Buyers fit this steering lever themselves to a servo shaft that gives 0.34 N m at stall; the link's M2.5 ball stud must go on at 21 mm from the shaft axis and at shorter radii down to about 14 mm. The shaft end has 25 teeth, 5.9 mm over the tips and 5.3 mm at the roots, rounded over its last 0.7 mm, and stands 4.3 mm above the servo case, with an M2.5 thread 4.5 mm deep for a 5 mm long screw whose head is 5 mm across and 2.1 mm high. The lever may rise 7 mm above the shaft's end, is sold with 100,000 servos a year and gets wet and dusty.

The ball stud needs a real thread and the teeth must not strip, so the lever is 6061-T6 aluminium, milled from flat bar in two set-ups and anodised.

The socket is 3.9 mm deep and leaves 0.4 mm between hub and case. Its teeth are broached. A groove 6.3 mm across and 0.9 mm wide at the floor gives the broach a place to run out; the shaft's end is rounded there, so little tooth contact is lost. The 8.4 mm hub leaves about 1.2 mm of wall round the teeth.

A 1.2 mm floor stays under the screw head, so a 5 mm screw reaches 3.8 mm into the shaft. The head sinks into a recess 2.4 mm deep.

Three M2.5 holes lie at 14.4, 17.7 and 21 mm. The web is 2.5 mm thick, but the pad round the holes is 4 mm, for more thread. A window lightens the web and leaves two rails about 1.2 mm wide. The top ends 5.1 mm above the shaft.

The model, in CadQuery:

```python
"""Arm. z = 0 is the mouth of the socket."""

from math import asin, cos, pi, sin
import cadquery as cq

SPLINE_TEETH, SPLINE_D, SPLINE_ROOT, SPLINE_LAND = 25, 5.9, 5.3, 0.12
HUB_D, HUB_H = 8.4, 7.5
WEB_END_D, WEB_T, TIP_D, TIP_RISE = 9, 2.5, 4.2, 1.5
ARM_REACH, ARM_HOLE_PITCH, ARM_HOLES, ARM_THREAD, ARM_SINK = 21, 3.3, 3, 2.5, 2.9
WINDOW_X, WINDOW_W, WINDOW_R = (5.3, 10.7), (5.4, 4), 1.4
SOCKET_PLAY, SOCKET_BORE, SOCKET_LEAD = 0.01, 5.4, 0.2  # the anodising takes up the play: it is a push fit
SOCKET_DEPTH, RELIEF_D, RELIEF_W = 3.9, 6.3, 0.9  # the broach runs out into the relief groove
ARM_RECESS_D, ARM_RECESS_H, ARM_BORE = 6.2, 2.4, 2.9
ARM_EDGE, ARM_EDGE_FROM, ARM_EDGE_TO = 0.15, 8.2, 11.7  # the web's chamfers run out before the hub, and before the pad
ARM_HOLE_XS = [ARM_REACH - k * ARM_HOLE_PITCH for k in range(ARM_HOLES)]


def level(z):
    return cq.Workplane("XY", origin=(0, 0, z))


def polar(r, angle):
    return r * cos(angle), r * sin(angle)


def spline_points(play=0):
    """Corners of the 25T serration, the first tooth on +X; play widens it for the socket."""
    step = 2 * pi / SPLINE_TEETH
    tip_r, root_r = SPLINE_D / 2 + play, SPLINE_ROOT / 2 + play
    tip, root = SPLINE_LAND / SPLINE_D, SPLINE_LAND / SPLINE_ROOT
    tooth = [(root_r, root - step / 2), (tip_r, -tip), (tip_r, tip), (root_r, step / 2 - root)]
    return [polar(r, k * step + a) for k in range(SPLINE_TEETH) for r, a in tooth]


def revolved(profile):
    """A turned body from its (radius, z) corners."""
    return cq.Workplane("XZ").polyline(profile).close().revolve(360, (0, 0), (0, 1))


def lead_in(d, z, way, size=0.15):
    """Cone for the mouth, at height z, of a hole that runs up (way 1) or down (way -1)."""
    return revolved([(0, z), (d / 2 + size, z), (d / 2 - size, z + 2 * way * size), (0, z + 2 * way * size)])


def arm_outline(z):
    """The web: two rounds and their tangents."""
    slant = asin((WEB_END_D - TIP_D) / 2 / ARM_REACH)
    (x0, y0), (x1, y1) = polar(WEB_END_D / 2, pi / 2 - slant), polar(TIP_D / 2, pi / 2 - slant)
    return (
        level(z)
        .moveTo(x0, y0)
        .threePointArc((-WEB_END_D / 2, 0), (x0, -y0))
        .lineTo(ARM_REACH + x1, -y1)
        .threePointArc((ARM_REACH + TIP_D / 2, 0), (ARM_REACH + x1, y1))
        .close()
    )


def window(z, height):
    (x0, x1), (w0, w1) = WINDOW_X, WINDOW_W
    return (
        level(z)
        .polyline([(x0, -w0 / 2), (x1, -w1 / 2), (x1, w1 / 2), (x0, w0 / 2)])
        .close()
        .extrude(height)
        .edges("|Z")
        .fillet(WINDOW_R)
    )


def web_chamfer(z, way, x0, x1):
    """What a chamfer takes off the web's outline between x0 and x1, on the face at z that looks up (way 1) or down (-1)."""
    web = arm_outline(z).extrude(-way * WEB_T).faces(">Z" if way > 0 else "<Z").edges().chamfer(ARM_EDGE)
    return (
        level(z)
        .center((x0 + x1) / 2, 0)
        .rect(x1 - x0, 2 * WEB_END_D)
        .extrude(-way * 2 * ARM_EDGE)
        .cut(web)
    )


web_z, tip_z = HUB_H - WEB_T, HUB_H + TIP_RISE
arm = arm_outline(web_z).extrude(WEB_T + TIP_RISE).cut(window(web_z, WEB_T + TIP_RISE))

# All but the pad at the tip is stepped down
pad = (
    level(HUB_H)
    .center(ARM_HOLE_XS[-1] - TIP_D / 2 + ARM_REACH / 2, 0)
    .slot2D(ARM_REACH, TIP_D)
    .extrude(TIP_RISE)
)
arm = arm.cut(level(HUB_H).rect(2 * (ARM_REACH + TIP_D), 2 * WEB_END_D).extrude(TIP_RISE).cut(pad))

arm = arm.union(level(0).circle(HUB_D / 2).extrude(web_z))
arm = arm.edges("<Z or >Z").chamfer(ARM_EDGE)
arm = arm.edges(
    cq.selectors.BoxSelector(
        (WINDOW_X[0] - 0.1, -WINDOW_W[0] / 2, HUB_H - 0.001),
        (WINDOW_X[1] + 0.1, WINDOW_W[0] / 2, HUB_H + 0.001),
    )
).chamfer(ARM_EDGE)
arm = arm.cut(web_chamfer(HUB_H, 1, -WEB_END_D, ARM_EDGE_TO))
arm = arm.cut(web_chamfer(web_z, -1, ARM_EDGE_FROM, ARM_REACH + TIP_D))

# Socket for the 25T servo spline; the broach's chips break off in the relief groove, and leave the floor clean
socket = (
    level(0)
    .circle(SOCKET_BORE / 2)
    .extrude(SOCKET_DEPTH)
    .union(level(0).polyline(spline_points(SOCKET_PLAY)).close().extrude(SOCKET_DEPTH))
)
arm = (
    arm.cut(socket)
    .cut(level(SOCKET_DEPTH).circle(RELIEF_D / 2).extrude(-RELIEF_W))
    .cut(lead_in(SOCKET_BORE, 0, 1, SOCKET_LEAD))
    .copyWorkplane(level(HUB_H))
    .cboreHole(ARM_BORE, ARM_RECESS_D, ARM_RECESS_H)
    .cut(lead_in(ARM_RECESS_D, HUB_H, -1, ARM_EDGE))
)

# M2.5 for the ball stud of the steering link
arm = arm.copyWorkplane(level(tip_z)).pushPoints([(x, 0) for x in ARM_HOLE_XS]).hole(ARM_THREAD)
for x in ARM_HOLE_XS:
    for z, way in ((web_z, 1), (tip_z, -1)):
        arm = arm.cut(lead_in(ARM_THREAD, z, way, (ARM_SINK - ARM_THREAD) / 2).translate((x, 0, 0)))

result = arm
```
